Top of a toy robot's head: it closes the shell below and frames a solar panel. Datum: middle of the head above the wheel axle; x sideways, y rearward, z up, mm.

- Shell: rim at z 9, x ±26.8, y -24.3 to 45.3. Four 2.4 mm sockets at x ±23.4, y -10 and 42, mouths at z 8.6. To carry the pods, a half ring below z 0 (radius 11.3 about y 22.2) and a 7 mm boss at y 22.2, z 0 stand out from each side to x ±31.3.
- Panel: 43 × 60 × 2, centred at y 11, underside at z 8.7. It must stay in and see the sun.
- Battery contacts: tags at x ±24.45, y 29, top at z 6.0, must not rise when a cell is pushed in.
- Rear wall: two notches open at the rim, 7 wide at x -11 and 7.6 wide at x 0, measured at their feet (z -2.25 and -4.0). Their sides lean out 3°, to 8.2 and 9.0 wide at the rim. A switch and a socket need them free up to z 0.2 and 1.9; the socket's board must stay down.
- Side pods begin at x 28.8.
- A hand presses with 30 N.
- Fitted once, without wires; 200,000 a year.

Panel, contacts and board all lie under the frame, so it can hold them all down. It is one ABS moulding, parted on its underside.

A lip covers 1.8 mm of the panel's edge all round and leaves a window of 39.4 × 56.4 mm. The window's sides slope outward, and its front is open, so they shade the cells less.

Two ribs end 0.3 mm above the contacts' tags. Two tongues close the notches in the rear wall, leaning 3° so that they wedge in without scraping; the one over the socket keeps the board down.

Four ribbed pegs near the corners hold the frame, and the rim passes a hand's 30 N straight into the shell. Skirts reach down outside the shell to x 28.5, just clear of the pods. Grooves 2 mm wide thin the heavy rim from below at the sides, and the two blocks at the rear are hollow. The rear bar has a groove too, 1.7 mm wide and 2.3 mm deep, at y 42.2 to 43.9 between x ±21. Solid, the bar would be over 4 mm thick, against about 2.4 mm at the sides, and its top would sink. The groove lies between the panel's pocket and the tongues, and stops short of the pegs, round which the rim stays solid. There it is still over 4 mm thick, and its top can sink.

The webs that tie the blocks to the bar are 1.5 mm high: at 3 mm they would leave a lump of 3.5 mm behind the groove, and so it is about 2.4 mm. Each block then hangs on a section 2 mm high and 21 mm wide. A hand's 30 N on its rear edge, 9.8 mm behind, bends that with 294 N·mm, or 21 MPa, about half of what ABS bears before it yields.

The model, in build123d:

```python
"""Head frame. Pressed onto the tub at the factory; it carries no wire, and keeps the panel on its seats."""

import math
from build123d import *

WALL, THIN_WALL = 1.2, 1.0  # outside; ribs, spigots and the battery bay
DRAFT = 1.0
CORE_DRAFT = 0.6  # posts, ribs and bores
SHUT_OFF = 3  # the lean of the sides of the shell's notches, and of the tongues that close them
LEAD_IN = 0.3
CRUSH = 0.08  # a peg's three ribs, or its split legs, are this much larger than its socket: they take 20 to 35 N by hand, and give way to the mouldings' scatter
CRUSH_RIB = (0.2, 1.8, 0.8)  # crest wide and long, and the ramp before it
LAND = 2.9
DOWEL = 2.4
DOWEL_LENGTH = 3.5
SLIP = 0.1  # play of a pin that only locates, and of a peg between its ribs
SEAM = (0.4, 0.2)  # a fine line: wide and deep
TUB_HALF = 26.8
TUB_RIM = 9
TUB_REAR = 45.3
FACE_Y = -24.3
FRAME_SECTION = [(28.5, TUB_RIM), (27.9, 10.3), (26.8, 11), (24.1, 13.6)]
FRAME_REAR, FRAME_BROW = 46.6, 11.6
SKIRT = [(-23.4, TUB_RIM), (-21.6, 6.9), (-4.4, 6.9), (2, -0.8), (10.2, -0.8), (11, 0.1), (17, 0.1), (19, 4.2), (25.4, 4.2), (27.4, 0.1), (35, 0.1), (41, 6.9), (45, 6.9), (45.6, TUB_RIM)]
BEAD_GROOVES, SKIRT_BEVEL, BLOCK_SEAM = (-16.9, -9.6), 0.7, 28.3
BLOCK_X, BLOCK_Y, BLOCK_LEVELS = (5.6, 33), (46, 55.8), [(3.2, 0.9), (5.4, 0.2), (TUB_RIM, 0), (13.1, 0.2), (15.1, 2)]
PANEL = (43, 60, 2)
PANEL_Y = 11
PANEL_Z = 8.7
PANEL_LIP = 1.8
FRAME_DOWEL_X = 23.4
FRAME_DOWEL_Y = (-10, 42)
PANEL_SEAT = PANEL_Z - 0.1
FRAME_CORES, FRAME_CORE, BLOCK_WALL = [(-7, 15), (17, 39)], (23.8, 2, 2.3), 1.5  # grooves under the rim: from and to; middle, width and depth
REAR_CORE, REAR_CORE_HALF = (42.2, 43.9), 21  # the groove under the rear bar, as deep as those: from and to; half its length
CELL_AT = (29, -2.7)
CONTACT = (8.8, 8, 0.3)
CONTACT_TAG = (2.4, 4.2)
CONTACT_Z = -6.2
CONTACT_STOP, CONTACT_LIFT = 2.8, 0.3  # a rib of the frame, this wide, ends so far above each plate's tag
PORT_Z = -1
SWITCH_X = -11
LEVER = (2, 1.5, 4)
SWITCH_STEP = 2
XH = {"socket": (7.4, 5.75, 7), "plug": (7.3, 5.7, 9.8), "pitch": 2.5, "row": 0.5}  # JST XH, upright: the motor's plug
CUT, KEEP = Mode.SUBTRACT, Mode.INTERSECT


def tan(degrees):
    return math.tan(math.radians(degrees))


def polar(r, degrees, about=(0, 0)):
    return about[0] + r * math.cos(math.radians(degrees)), about[1] + r * math.sin(math.radians(degrees))


TAG_TOP = CONTACT_Z + CONTACT[1] + CONTACT_TAG[1]


def level(z, x=0, y=0, way=1):
    """A plane across z that looks up or down."""
    return Plane((x, y, z), (1, 0, 0), (0, 0, way))


def side(x, y=0, z=0, way=1, turn=0):
    """A plane across x; looking to +x, its sketch is (y, z)."""
    return Plane((x, y, z), (0, *polar(1, turn)), (way, 0, 0))


def facing(y, x=0, z=0, way=-1):
    """A plane across y, whose sketch is (x, z) but for the sign of x."""
    return Plane((x, y, z), (-way, 0, 0), (0, way, 0))


def outline(corners, radius=0):
    """A polygon; a third number rounds that corner, radius the others."""
    with BuildSketch() as sketch:
        Polygon(*[c[:2] for c in corners], align=None)
        for c in corners:
            if r := c[2] if len(c) > 2 else radius:
                fillet(sketch.vertices().sort_by_distance((*c[:2], 0))[0], r)
    return sketch.sketch


def symmetric(half):
    return [*half, *[(-c[0], *c[1:]) for c in reversed(half)]]


def oblong(wide, high, radius=0, at=(0, 0)):
    return outline([(at[0] + i * wide / 2, at[1] + j * high / 2) for i, j in ((-1, -1), (1, -1), (1, 1), (-1, 1))], radius)


def prism(sketch, plane, length, draft=0, mode=Mode.ADD, radius=0):
    """Extrudes a sketch from a plane, narrowing by the draft; a negative length goes behind the plane, and a radius rounds the far end."""
    solid = Solid.extrude(sketch.face(), (0, 0, length))
    if draft:
        walls = [f for f in solid.faces() if abs(f.normal_at().Z) < 0.5]
        solid = solid.draft(walls, level(0, way=math.copysign(1, length)), draft)
    if radius:
        solid = solid.fillet(radius, solid.faces().sort_by(Axis.Z, reverse=length < 0)[-1].edges())
    add(plane * solid, mode=mode)


def across(sketch, half, mode=Mode.ADD):
    """A (y, z) profile, extruded to both sides."""
    prism(sketch, side(-half), 2 * half, mode=mode)


def turned(profile, plane=Plane.XY, mode=Mode.ADD):
    """Revolves (r, z) corners about the plane's normal."""
    return revolve(plane.location * (Plane.XZ * outline(profile)), Axis(plane.origin, plane.z_dir), mode=mode)


def crush_ribs(plane, d, count=3, turn=0, long=CRUSH_RIB[1], way=1, crush=CRUSH):
    """Ribs that rise from the plane along a peg for a socket of size d; with way -1, along a hole for a bar of that size."""
    (crest, _, ramp), top = CRUSH_RIB, (d + way * crush) / 2
    section = lambda r: outline([(r, -crest / 2), (r, crest / 2), (r - way * 0.4, crest / 2 + 0.4), (r - way * 0.4, -crest / 2 - 0.4)])
    for k in range(count):
        foot = Plane(plane.location * Rot(0, 0, turn + 360 * k / count))
        loft([foot.offset(z) * section(r) for z, r in ((0, top), (long, top), (long + ramp, top - way * 0.2))], ruled=True)


def ribbed_peg(plane, d, length, count=3, long=CRUSH_RIB[1]):
    """A drafted round peg for a socket of diameter d."""
    root, tip = (d - SLIP) / 2, (d - SLIP) / 2 - length * tan(CORE_DRAFT)
    turned([(0, 0), (root, 0), (tip, length - LEAD_IN), (tip - LEAD_IN, length), (0, length)], plane)
    crush_ribs(plane, d, count, long=long)


def rear_ports():
    """The openings for the switch's lever and the motor's socket: x, wide and high."""
    return (SWITCH_X, LEVER[0] + 2 * SWITCH_STEP + 1, LEVER[1] + 1), (0, XH["socket"][0] + 2 * SLIP, XH["socket"][1] + 2 * SLIP)


top, lip = FRAME_SECTION[-1][1], PANEL_Z + PANEL[2]
window = PANEL[0] - 2 * PANEL_LIP, PANEL[1] - 2 * PANEL_LIP
nose = FACE_Y - 0.3
with BuildPart() as frame:
    prism(outline(symmetric(FRAME_SECTION)), facing(FRAME_REAR), FRAME_REAR - nose)
    across(outline([(nose, TUB_RIM), (FRAME_REAR, TUB_RIM), (FRAME_REAR - 1.6, top), (nose + 3.8, top), (nose + 0.1, TUB_RIM + 0.6)]), 30, KEEP)
    for way in (-1, 1):  # side skirts
        with BuildPart():
            outer, inner = FRAME_SECTION[0][0], TUB_HALF + 0.2
            skirt, bevel = outline([*SKIRT, (SKIRT[-1][0], top), (SKIRT[0][0], top)]), side(way * (outer - SKIRT_BEVEL))
            prism(skirt, bevel, -way * 2)
            prism(skirt, bevel, way * SKIRT_BEVEL, 40)
            prism(outline([(way * inner, TUB_RIM), (way * outer, TUB_RIM), (way * (outer - 0.15), -2), (way * (inner + 0.15), -2)]), facing(FRAME_REAR), FRAME_REAR - nose, mode=KEEP)
        prism(outline([(way * (TUB_HALF - 1), nose - 0.5), (way * 30, nose + 4.5), (way * 30, nose - 0.5)]), level(0), 20, mode=CUT)
        for y in BEAD_GROOVES:
            prism(outline([(way * (outer - 0.6), y), (way * (outer + 0.4), y - 0.9), (way * (outer + 0.4), y + 0.9)]), level(0), 20, mode=CUT)
    # The window slopes down to the panel, and opens forward over the brow
    loft([level(z) * oblong(window[0] + 2 * out, window[1] + 2 * out, at=(0, PANEL_Y)) for z, out in ((lip, 0), (FRAME_BROW, 0.1), (top, 3.1))], ruled=True, mode=CUT)
    prism(outline(symmetric([(window[0] / 2 + 3.1, FRAME_BROW), (window[0] / 2 + 3.6, top + 0.1)])), facing(PANEL_Y - window[1] / 2 + 0.5), 10, mode=CUT)
    prism(oblong(PANEL[0] + 0.4, PANEL[1] + 0.4, at=(0, PANEL_Y)), level(TUB_RIM), lip - TUB_RIM, DRAFT, CUT)
    # A groove keeps the rear bar from sinking; it ends just before the tongues
    prism(oblong(2 * REAR_CORE_HALF, REAR_CORE[1] - REAR_CORE[0], 0.6, (0, sum(REAR_CORE) / 2)), level(TUB_RIM), FRAME_CORE[2], DRAFT, CUT)
    wide, long, roof = BLOCK_X[1] - BLOCK_X[0], BLOCK_Y[1] - BLOCK_Y[0], BLOCK_LEVELS[-1][0] - WALL
    for way in (-1, 1):  # rear blocks, hollow from below
        at = way * sum(BLOCK_X) / 2, sum(BLOCK_Y) / 2
        loft([level(z) * oblong(wide - 2 * inset, long - 2 * inset, at=at) for z, inset in BLOCK_LEVELS], ruled=True)
        with BuildPart(mode=CUT):  # the seam of its end cap
            prism(oblong(SEAM[0], long + 0.2, at=(way * BLOCK_SEAM, at[1])), level(TUB_RIM), top)
            loft([level(z - SEAM[1]) * oblong(wide, long - 2 * (inset + SEAM[1]), at=at) for z, inset in [(TUB_RIM, 0), *BLOCK_LEVELS[3:]]], ruled=True, mode=CUT)
        prism(oblong(wide - 6, 2.2, at=(way * (BLOCK_X[0] + wide / 2 - 2), BLOCK_Y[0] - 0.4)), level(TUB_RIM + 0.5), 1.5, DRAFT)  # a web ties it to the frame, low so that no lump forms behind the groove
        prism(oblong(wide - 2 * BLOCK_WALL - 0.6, long - 2 * BLOCK_WALL - 0.6, 0.6, at), level(BLOCK_LEVELS[0][0]), roof - BLOCK_LEVELS[0][0], DRAFT, CUT)
        for start, end in FRAME_CORES:
            prism(oblong(FRAME_CORE[1], end - start, 0.6, (way * FRAME_CORE[0], (start + end) / 2)), level(TUB_RIM), FRAME_CORE[2], DRAFT, CUT)
        root = TUB_RIM + FRAME_CORE[2]  # a rib keeps the contact down in its slot as the cell is pushed in
        prism(oblong(CONTACT_STOP, THIN_WALL, at=(way * FRAME_CORE[0], CELL_AT[0])), level(root), TAG_TOP + CONTACT_LIFT - root, CORE_DRAFT)
        for y in FRAME_DOWEL_Y:
            ribbed_peg(level(TUB_RIM, way * FRAME_DOWEL_X, y, -1), DOWEL, DOWEL_LENGTH + TUB_RIM - PANEL_SEAT, long=LAND - 0.2)
    for x, wide, high in rear_ports():  # tongues shut the tub's notches, and the one over the socket holds the board down
        loft([level(z) * oblong(wide - SLIP + 2 * (z - PORT_Z + high / 2) * tan(SHUT_OFF), WALL + 0.1 - 2 * (TUB_RIM - z) * tan(CORE_DRAFT), at=(x, TUB_REAR - WALL / 2 - 0.1))
              for z in (PORT_Z + high / 2, TUB_RIM)], ruled=True)

result = frame.part
```
